The tilt of a welding positioner is cranked through a worm shaft, which turns in two steel blocks. Design the plain bearing that goes into each block.
- Shaft: 19.75 mm, steel, turned by hand, 15 turns for a full tilt.
- Block: 18 mm thick, with a 24 mm bore chamfered 0.5 mm at both ends.
- A thrust bearing washer, 20 x 35 mm, lies against the block's inner face. It must bear on the steel alone.
- At the front block the shaft ends 1 mm beyond the outer face.
- Radial load: up to 350 N, with the hand's force on the crank.
- Grinding dust is about, and nobody will oil it regularly.
- Yearly need: 3,000.

At hand speed, wear without oil matters more than strength. Acetal runs dry on steel, and 350 N over 20 x 17.5 mm is only 1 MPa. Seat and bore are turned in one chucking, so they stay concentric.

The outside is 24.1 mm, a 0.1 mm press in the block. The bore is 20 mm before fitting, and the 0.25 mm over the shaft leaves room for it to close.

A rim of 26.5 mm, 1 mm thick, stops the bush at the block's outer face and ends level with the front end of the shaft. From the rim the sleeve is 17.5 mm long in an 18 mm block. It therefore ends 0.5 mm below the inner face, and the thrust washer can't press on plastic. Chamfers of 0.5 mm lead the bush into the block and the shaft into the bush.

The model, in FreeCAD:

```python
"""Worm bush."""

import FreeCAD as App
import Part
from FreeCAD import Vector

LEAD_IN = 0.5
WORM_SHAFT = 20
BLOCK_T = 18
WORM_BUSH_D, WORM_BUSH_TIGHT, WORM_BUSH_RIM, WORM_BUSH_RIM_T = 24, 0.1, 26.5, 1


def section(*corners):
    """Half section to revolve about z. A corner is (r, z) or (r, z, chamfer)."""
    points = []
    for before, here, after in zip(corners[-1:] + corners[:-1], corners, corners[1:] + corners[:1]):
        at = Vector(here[0], 0, here[1])
        if len(here) > 2:
            for other in (before, after):
                points.append(at + (Vector(other[0], 0, other[1]) - at).normalize() * here[2])
        else:
            points.append(at)
    return Part.Face(Part.makePolygon(points + points[:1]))


bore = WORM_SHAFT
d = WORM_BUSH_D + WORM_BUSH_TIGHT
length = BLOCK_T - LEAD_IN
rim = WORM_BUSH_RIM
rim_t = WORM_BUSH_RIM_T

bush = section(
    (bore / 2, -length, LEAD_IN),
    (d / 2, -length, LEAD_IN),
    (d / 2, 0),
    (rim / 2, 0),
    (rim / 2, rim_t, 0.3),
    (bore / 2, rim_t, LEAD_IN),
).revolve(Vector(0, 0, 0), Vector(0, 0, 1), 360)

result = bush
Part.show(result)
```
